Between an instrument's steel front panel and its keypad overlay we need a layer that shuts the display opening against spills yet lets the display be read. Measure from the keypad's centre. The panel's opening is 64 by 12 at (-56, 7.1). Sixteen buttons, 3.5 across, rise through the panel to 1.0 mm above it: at x 3, 19, 35, 51, 67 and 83 in two rows, y ±7.6, and at x -81.8, -64, -48 and -30.2 with y -7.6. The overlay on top is 193 by 33 with 4 mm corners; its keys are hollow by 0.6 mm, and they mustn't rest on the buttons when idle. Both neighbours are glued to this layer. Water and 70% ethanol reach it at the display. Quantity: 600 a year.

Clear polycarbonate does both jobs: it is the display's pane and the spacer under the keys. The thickness follows from the buttons. With 0.5 mm, the hollow of a key lies 1.1 mm above the panel, 0.1 clear of the button, so the keys rest free but respond at once.

The sheet is laser cut, which suits this quantity and sixteen holes without a die. Its outline is 192.4 by 32.4 mm, 0.3 inside the overlay all round, so its edge doesn't show or catch a cloth. The display area is left whole, and glue all round the panel's opening seals it.

Each button has a 6.5 mm hole, 1.5 mm wider than the button on every side. That leaves the film above it free to flex, and glue stays away from the moving part.

The model, in FreeCAD:

```python
"""Keypad window. The clear layer under the overlay: it closes the display's opening and spaces the keys."""

import FreeCAD as App
import Part
from FreeCAD import Vector

KEYPAD_L = 193
KEYPAD_W = 33
KEYPAD_R = 4
WINDOW_T = 0.5
KEY_ROW = 6.6
KEY_PITCH = 16
KEY_FIRST = 3
KEY_W = 12.8
WIDE_KEY = 16.4
LCD_U = -56
KEYS = [(LCD_U + u, -KEY_ROW, w) for u, w in ((-25.8, WIDE_KEY), (-8, KEY_W), (8, KEY_W), (25.8, WIDE_KEY))]
KEYS += [(KEY_FIRST + i * KEY_PITCH, v, KEY_W) for v in (-KEY_ROW, KEY_ROW) for i in range(6)]
SWITCH_ROW = 7.6
BUTTON_HOLE = 4.5
SWITCHES = [(u, SWITCH_ROW * v / KEY_ROW) for u, v, w in KEYS]

length = KEYPAD_L - 0.6
width = KEYPAD_W - 0.6
window = Part.makeBox(length, width, WINDOW_T, Vector(-length / 2, -width / 2, 0))
corners = [e for e in window.Edges if e.BoundBox.ZLength > WINDOW_T / 2]
window = window.makeFillet(KEYPAD_R, corners)

holes = [Part.makeCylinder(BUTTON_HOLE / 2 + 1, WINDOW_T + 2, Vector(u, v, -1)) for u, v in SWITCHES]
window = window.cut(holes)

result = window
Part.show(result)
```
